- Turning contact that passes a welding table's return current to fixed brushes.
- Datum: table axis and the steel faceplate's underside, to which this part is screwed.
- Threads in the faceplate: twelve M6 on a 464 mm circle.
- Brushes: two, round, 40 mm across, pressing upwards, with centres 204 mm from the axis.
- Brush holders: their tops stand 10 mm below the faceplate.
- Inside: an insulating disc of 356 mm, over a hub of 350 mm that must stay free of current.
- Outside: a fixed guard with a 500 mm bore.
- Current 350 A continuous, at any table angle; up to about 11 rpm.
- 10 a year.

The brushes sweep a track from 184 to 224 mm radius. The ring runs from 181 to 244 mm, so the track lies wholly on copper. It clears the insulating disc by 3 mm and the guard by 6 mm.

Copper keeps the contact cool: the two brushes carry 350 / 25.1 cm2 = 14 A/cm2, and the ring's own section is 63 x 5 = 315 mm2.

The screws sit outside the track. Their 13.4 mm heads begin at 225.3 mm radius, 1.3 mm beyond the brushes, so no brush runs over a head. They are countersunk to stay flush. A 5 mm sheet takes the 3.4 mm countersink with 1.6 mm left below it, and keeps 5 mm of air over the brush holders.

The ring is laser-cut flat from sheet, and then only the twelve countersinks are added.

The part in CadQuery (millimetres):

```python
"""Slip ring, drawn upside down: the brushes run on z = 0, and the faceplate's underside lies on z = -5."""

import math
import cadquery as cq

SLIP_RING_D, SLIP_RING_BORE, SLIP_RING_T, SLIP_RING_PCD, SLIP_RING_N, SLIP_RING_M = 488, 362, 5, 464, 12, 6  # its screws lie outside the track
CLEARANCE = {2.5: 2.9, 4: 4.5, 5: 5.5, 6: 6.6, 8: 9, 10: 11, 12: 13.5, 20: 22}  # ISO 273 medium
SUNK_HEAD = {5: (11.2, 3), 6: (13.44, 4), 8: (17.92, 5)}  # ISO 10642: head, key


def circle_points(pcd, count=1, first=0):
    angles = [math.radians(first + 360 * k / count) for k in range(count)]
    return [(pcd / 2 * math.cos(a), pcd / 2 * math.sin(a)) for a in angles]


SLIP_RING_SCREWS = circle_points(SLIP_RING_PCD, SLIP_RING_N)

ring = (
    cq.Workplane("XY")
    .circle(SLIP_RING_D / 2)
    .circle(SLIP_RING_BORE / 2)
    .extrude(-SLIP_RING_T)
    .pushPoints(SLIP_RING_SCREWS)
    .cskHole(CLEARANCE[SLIP_RING_M], SUNK_HEAD[SLIP_RING_M][0], 90)
)

result = ring
```
